Where a hard-chromed rod of 56 mm leaves a robot's spring drum, it needs a guide that can be greased and keeps dirt out. The drum's nose has a flat face with a 66 mm bore, 38 mm deep, and four M4 threads on a 78 mm circle. A wiper of 56 × 66 × 7 mm belongs in the guide, with its lip outward. The rod slides by 120 mm as the arm swings, and bears on the guide with about 1 kN sideways. At the end of its stroke, the joint between rod and eye comes to 34 mm from the nose's face. Grease arrives through an M8 nipple. Expect weld dust, and an order of 1,500 pieces a year.

Bronze against hard chrome suits a slow, greased slide, so the whole guide is one turned piece of phosphor bronze, with no separate bush.

A spigot of 65.8 mm, 38 mm long, goes into the drum. The running bore is 56.2 mm and 41 mm long; 1 kN on 56 × 41 mm is only 0.4 MPa.

In front is a flange of 88 mm diameter and 20 mm thickness. It houses the wiper in a 7 mm deep seat and, behind it, a grease chamber of 60 mm diameter and 10 mm length. The M8 nipple enters this chamber from the side, so fresh grease lies between the wiper and the running bore. With the wiper's lip, the guide stands about 23 mm out of the nose, inside the 34 mm allowed. Four 4.5 mm holes run through the flange between the wiper's seat and the rim.

The model, in build123d:

```python
"""Guide ring."""

import math
from typing import NamedTuple
from build123d import *

MILLED_PLAY = 0.2
EDGE_BREAK = 0.5  # on the milled edges that a hand meets
CENTRE = [(0, 0)]
PITCH = {3: 0.5, 4: 0.7, 5: 0.8, 6: 1, 8: 1.25, 10: 1.5, 12: 1.75, 16: 2, 20: 2.5, 32: 1.5, 36: 2}
CLEARANCE = {3: 3.4, 4: 4.5, 5: 5.5, 6: 6.6, 8: 9, 10: 11, 12: 13.5, 16: 17.5}
CUT = Mode.SUBTRACT


def point(axis, spot, height):
    u, v = spot
    return Vector({"X": (height, u, v), "Y": (u, height, v), "Z": (u, v, height)}[axis])


def level(axis, height, spot=(0, 0)):
    plane = {"X": Plane.YZ, "Y": Plane.XZ, "Z": Plane.XY}[axis]
    return Plane(point(axis, spot, height), plane.x_dir, plane.z_dir)


def polar(radius, angle, about=(0, 0)):
    return (about[0] + radius * math.cos(math.radians(angle)), about[1] + radius * math.sin(math.radians(angle)))


def ring(radius, count, start=0, about=(0, 0)):
    return [polar(radius, start + 360 * k / count, about) for k in range(count)]


def neighbours(corners):
    """Each corner, the directions to the corner before and the one after it, and its radius."""
    points = [Vector(*corner[:2]) for corner in corners]
    for k, here in enumerate(points):
        yield here, (points[k - 1] - here).normalized(), (points[(k + 1) % len(points)] - here).normalized(), (*corners[k], 0)[2]


def outline(corners):
    """The face inside corners (u, v) or (u, v, fillet radius)."""
    turns = []
    for here, back, ahead, radius in neighbours(corners):
        half = math.radians(back.get_angle(ahead)) / 2
        run, rise = radius / math.tan(half), radius / math.sin(half) - radius
        turns.append([here + back * run, here + (back + ahead).normalized() * rise, here + ahead * run] if radius else [here])
    sides = []
    for turn, following in zip(turns, turns[1:] + turns[:1]):
        if len(turn) == 3:
            sides.append(Edge.make_three_point_arc(*turn))
        if (following[0] - turn[-1]).length > 1e-6:
            sides.append(Edge.make_line(turn[-1], following[0]))
    return Face(Wire(sides))


def chamfered(profile, size=0.5):
    """An anticlockwise profile (radius, height) with its square outside corners broken."""
    broken = []
    for k, (here, back, ahead, _) in enumerate(neighbours(profile)):
        room = min(math.dist(profile[k][:2], profile[j][:2]) for j in (k - 1, (k + 1) % len(profile)))
        outside = here.X > 0 and ahead.cross(back).Z > 0.999 and room > 0.1
        broken += [(p.X, p.Y) for p in ([here + back * size, here + ahead * size] if outside else [here])]
    return broken


def stepped(outside, inside=(), start=0, chamfer=0.5):
    """The profile of a turned piece from its steps (diameter, height at which the step ends)."""
    def side(steps):
        heights = [start, *(height for _, height in steps)]
        return [(d / 2, z) for (d, high), low in zip(steps, heights) for z in (low, high)]
    return chamfered(side(outside) + side(inside or [(0, outside[-1][1])])[::-1], chamfer)


def prism(axis, sketch, start, end, radii=(0, 0)):
    """An extruded sketch or list of corners; radii: the fillets at its start and its end."""
    way = point(axis, (0, 0), 1 if end > start else -1)
    with BuildPart(mode=Mode.PRIVATE) as feature:
        extrude(level(axis, start) * (outline(sketch) if isinstance(sketch, list) else sketch), abs(end - start), dir=way)
        for radius, side in zip(radii, (0, -1)):
            if radius:
                fillet(feature.faces().sort_by(Axis((0, 0, 0), way))[side].edges(), radius)
    return feature.part


def rounds(axis, profile, spots):
    """A profile of (radius, height) or (radius, height, fillet), revolved at each spot."""
    across, way = point(axis, (1, 0), 0), point(axis, (0, 0), 1)
    body = Solid.revolve(Plane((0, 0, 0), across, across.cross(way)) * outline(profile), 360, Axis((0, 0, 0), way))
    return [Pos(point(axis, spot, 0)) * body for spot in spots]


def turned(axis, profile, spots=CENTRE, mode=Mode.ADD):
    add(rounds(axis, profile, spots), mode=mode)


def revolved(profile):
    with BuildPart() as part:
        turned("Z", profile)
    return part.part


class Cut(NamedTuple):
    """What a tool takes away along an axis, from start to end."""
    kind: str  # seat (a milled bore or round face), flat (a milled outline), chamfer (of a counterbore, or of a bore that is cut from its other end), edge or mouth (the break round a face or a window), drill, tap or ream
    axis: str
    spots: list  # centres, or the corners of an outline
    d: float
    start: float
    end: float
    inner: float = 0  # the spigot that a seat leaves standing
    lead: float = 0  # lead-in chamfer at the mouth of a bore that fits, the break of a seat's edge, or a hole's countersink
    fit: bool = False  # a bore that fits, and has no chamfer

    @property
    def way(self):
        return 1 if self.end > self.start else -1

    @property
    def pilot(self):
        """Diameter and end of the drilled hole."""
        if self.kind == "tap":
            return round(self.d - PITCH[self.d] + 0.01, 1), self.end + self.way * 3 * PITCH[self.d]
        if self.kind == "ream":
            return self.d - (0.2 if self.d <= 13 else 0.5), self.end
        return self.d, self.end


DRILL_POINT = 0.3  # length of a 118 degree point, in diameters
BREAKS = ("edge", "mouth")


def swept(cut):
    """The solids that a cut's tools sweep."""
    r, mouth = cut.d / 2, cut.start
    if cut.kind == "flat":
        return [prism(cut.axis, cut.spots, mouth, cut.end)]
    rim = [(r + cut.lead, mouth), (r, mouth + cut.way * cut.lead)] if cut.lead else [(r, mouth)]
    if cut.kind == "chamfer":
        return rounds(cut.axis, [(0, mouth), rim[0], (r + cut.lead - abs(cut.end - mouth), cut.end), (0, cut.end)], cut.spots)
    if cut.kind == "seat":
        return rounds(cut.axis, [(cut.inner / 2, mouth), *rim, (r, cut.end), (cut.inner / 2, cut.end)], cut.spots)
    d, end = cut.pilot
    step = [(d / 2, z) for z in dict.fromkeys((cut.end, end)) if d < cut.d]
    return rounds(cut.axis, [(0, mouth), *rim, (r, cut.end), *step, (0, end + cut.way * DRILL_POINT * d)], cut.spots)


def machine(cuts):
    if cuts:
        if solids := [solid for cut in cuts.values() if cut.kind not in BREAKS for solid in swept(cut)]:
            add(solids, mode=CUT)
        for cut in cuts.values():
            if cut.kind in BREAKS:
                border = level(cut.axis, cut.start) * outline(cut.spots).outer_wire()
                at_face = edges().filter_by_position(getattr(Axis, cut.axis), cut.start - 0.01, cut.start + 0.01)
                chamfer([edge for edge in at_face if border.distance_to(edge @ 0.5) < 0.1], EDGE_BREAK)


ROD_D = 56
GUIDE_RING_SCREWS = ring(39, 4, 45)
WIPER, GUIDE_FLANGE = (ROD_D, 66, 7), 20
GUIDE_RING = stepped([(88, 0), (66 - MILLED_PLAY, 38)], [(WIPER[1], WIPER[2] - GUIDE_FLANGE), (ROD_D + 4, -3), (ROD_D + 0.2, 38)], start=-GUIDE_FLANGE)  # a grease chamber lies behind the wiper
GUIDE_RING_CUTS = {"screw holes": Cut("drill", "Z", GUIDE_RING_SCREWS, CLEARANCE[4], -GUIDE_FLANGE, 1), "grease nipple": Cut("tap", "X", [(0, -8)], 8, -44, -27)}
blank = revolved(GUIDE_RING)
cuts = GUIDE_RING_CUTS

with BuildPart() as part:
    add(blank)
    machine(cuts)

result = part.part
```
